Each side box of a field robot hangs from a frame rail on two short bearers, and you are designing the bearer. It sits on the box's top and is welded between the box and a collar that grips the rail.

Datum: middle of the box's depth, on the top's upper face.

- Box top: steel, 4 mm thick, 188 mm deep between the front and back sheets, which are 2 mm each.
- Collar: steel, underside 30 mm above the datum, 50 mm across the box and 40 mm along the rail, 1 mm off the middle. A gusset on the front side of the collar stands on the bearer too and reaches 69 mm from the middle.
- Along the rail there is 80 mm of room.

The heavier box weighs 26 kg with its battery. Allow 3 g for bumps, shared by two bearers. Rain and mud. 400 a year.

The load is 26 × 9.81 × 3 / 2 = 383 N a bearer, which is little. The weak place is the 4 mm top, if the pull comes at its middle.

So the bearer is long: 176 mm, ending 6 mm inside the front and back sheets. It brings the load close to those upright walls, and the gusset stands fully on it.

I saw it from 40 × 30 × 2.5 mm tube in S235. The 30 mm side fills the gap to the collar, and the 40 mm side matches the collar's length, so the welds run along common edges. With the load at mid-length the tube bends with 383 × 0.176 / 4 = 16.9 N m, or about 6 MPa. A stock tube needs one straight cut at each end and no other work. It is coated together with the welded box.

CAD program (OpenSCAD, mm):

```openscad
// Hanger.

$fn = 96;

TUBE = 40;
HANGER_L = 176;
HANGER_H = 30;
HANGER_WALL = 2.5;

eps = 0.01;

module rounded(width, height, radius) {
    offset(r = radius)
        square([width - 2 * radius, height - 2 * radius], center = true);
}

// A tube along x, centred on the origin.
module box_tube(width, height, wall, radius, length) {
    rotate([90, 0, 90])
        difference() {
            linear_extrude(height = length, center = true)
                rounded(width, height, radius);
            linear_extrude(height = length + 2 * eps, center = true)
                rounded(width - 2 * wall, height - 2 * wall, radius - wall);
        }
}

translate([0, 0, HANGER_H / 2])
    box_tube(TUBE, HANGER_H, HANGER_WALL, 2 * HANGER_WALL, HANGER_L);
```
